Two of these join a flat battery shelf to the upright side plates of a small tracked robot, one at each end of the shelf, facing each other.

Take the inner face of the side plate as y = 0, with y running inward, the shelf's underside as z = 0, and x = 0 at the shelf's centre.

- Side plate: M3 screws from outside at x ±11, z 10.5.
- Shelf: M3 screws from above; two toward the robot's nose, 16.5 mm from centre at y 10 and 24, and one toward the tail, 16.5 mm from centre at y 10.
- A window in the shelf lies within 12 mm of centre and begins at y 21. It must stay open below.
- The battery ends at y 6.5, above the shelf.
- The shelf and a 0.2 kg battery hang on the pair, which also helps to tie the side plates together.
- 2,000 a year.

Two faces at right angles, each with a few screws, call for an angle with a single fold. I cut it from 2 mm 5052 aluminium and bend it at 2 mm inside radius.

The nose and tail screws differ, which would normally mean a left and a right part. I put four holes in the foot, at both distances on both sides of centre. One hole stays empty, and the same bracket turned half round serves the other end. Only the nuts make it a left or a right: the hole without one must lie toward the tail, at y 24.

All six holes are 4.2 mm, for pressed-in nuts, since the screws come from outside and from above. The upright's nuts and screw ends stay within 4 mm of the side plate, clear of the battery at 6.5.

The foot reaches 29 mm inward as two fingers, 9.5 mm wide. The 24 mm gap between them runs back to y 14, so the shelf's window stays free. M3 clinch nuts usually need 4.8 mm to an edge. The foot's nuts sit 5 mm from the fingers' outer edges; fingers of 9 mm would leave 4.5 mm there, 0.3 mm too little. On the gap's side the window allows the nut at y 24 only 4.5 mm. That edge must be held by a close-fitting block in the gap while the nut is pressed in, or it can bulge. The upright's top corners are cut off by 6 mm.

CAD program (build123d, mm):

```python
"""Corner bracket.

Y = 0 is the inner face of the side plate, and inward is -Y. Z = 0 is the underside of the foot, 2 mm below the shelf's underside.
The constants are places in the robot: heights count from the floor, and SIDE_OUT, SHELF_SCREW_YS, CORNER_REACH and the end of CORNER_GAP from its middle.
"""

from build123d import *

SHEET = 2
BEND_R = 2
BEND_OUT = BEND_R + SHEET
CLINCH_HOLE = 4.2  # for an M3 clinch nut
SIDE_OUT = 61  # outer face of a side plate
SIDE_IN = SIDE_OUT - SHEET
SHELF_TOP = 57  # upper face of the shelf
SHELF_SCREW_X = 16.5
SHELF_SCREW_YS = (35, 49)
CORNER_L = 43  # leaves 5 mm from the foot's nuts to the outer edges
CORNER_REACH = 30  # inner end of the bracket's fingers
CORNER_GAP = (24, 45)  # between the fingers: its length, and where it ends
CORNER_TOP = 71
CORNER_SCREW_X, CORNER_SCREW_Z = 11, 65.5  # screw and driver pass above and below the front run of the track
CORNER_CHAMFER = 6


def rounded(corners):
    """A face through corners (x, y, radius)."""
    with BuildSketch() as face:
        with BuildLine():
            Polyline([c[:2] for c in corners], close=True)
        make_face()
        for x, y, radius in corners:
            if radius:
                fillet(face.vertices().sort_by_distance((x, y, 0))[0], radius)
    outline = face.sketch.face()
    return outline if outline.normal_at().Z > 0 else -outline


def bend(plane, width, angle=90):
    """A bend that begins on the plane's origin, on the inner face: X runs on along the sheet, Y points to the bend's axis, Z along it."""
    with BuildPart() as curve:
        with BuildSketch(Plane(plane.origin, x_dir=plane.y_dir, z_dir=plane.x_dir)):
            Rectangle(SHEET, width, align=(Align.MAX, Align.CENTER))
        revolve(axis=Axis(plane.origin + plane.y_dir * BEND_R, plane.z_dir), revolution_arc=angle)
    return curve.part


def corner_foot():
    """With Y from the inner face of the side plate."""
    root, tip, gap = -BEND_OUT, CORNER_REACH - SIDE_IN, CORNER_GAP[1] - SIDE_IN
    edge = [(CORNER_GAP[0] / 2, gap, 3), (CORNER_GAP[0] / 2, tip, 2), (CORNER_L / 2, tip, 2), (CORNER_L / 2, root, 0)]
    outline = rounded(edge + [(-x, y, r) for x, y, r in edge[::-1]])
    with BuildSketch() as foot:
        add(outline)
        with Locations(*[(s * SHELF_SCREW_X, y - SIDE_IN) for s in (-1, 1) for y in SHELF_SCREW_YS]):
            Circle(CLINCH_HOLE / 2, mode=Mode.SUBTRACT)
    return foot.sketch


def corner_upright():
    """With Y from the end of the bend."""
    start = SHELF_TOP - SHEET + BEND_R
    high, half = CORNER_TOP - start, CORNER_L / 2
    edge = [(half, 0, 0), (half, high - CORNER_CHAMFER, 2), (half - CORNER_CHAMFER, high, 2)]
    outline = rounded(edge + [(-x, y, r) for x, y, r in edge[::-1]])
    with BuildSketch() as upright:
        add(outline)
        with Locations(*[(s * CORNER_SCREW_X, CORNER_SCREW_Z - start) for s in (-1, 1)]):
            Circle(CLINCH_HOLE / 2, mode=Mode.SUBTRACT)
    return upright.sketch


foot, upright = corner_foot(), corner_upright()
fold = bend(Plane((0, -BEND_OUT, SHEET), x_dir=(0, 1, 0), z_dir=(1, 0, 0)), CORNER_L)
with BuildPart() as bracket:
    extrude(foot, SHEET)
    add(fold)
    extrude(Plane((0, 0, BEND_OUT), x_dir=(1, 0, 0), z_dir=(0, -1, 0)) * upright, SHEET)

result = bracket.part
```
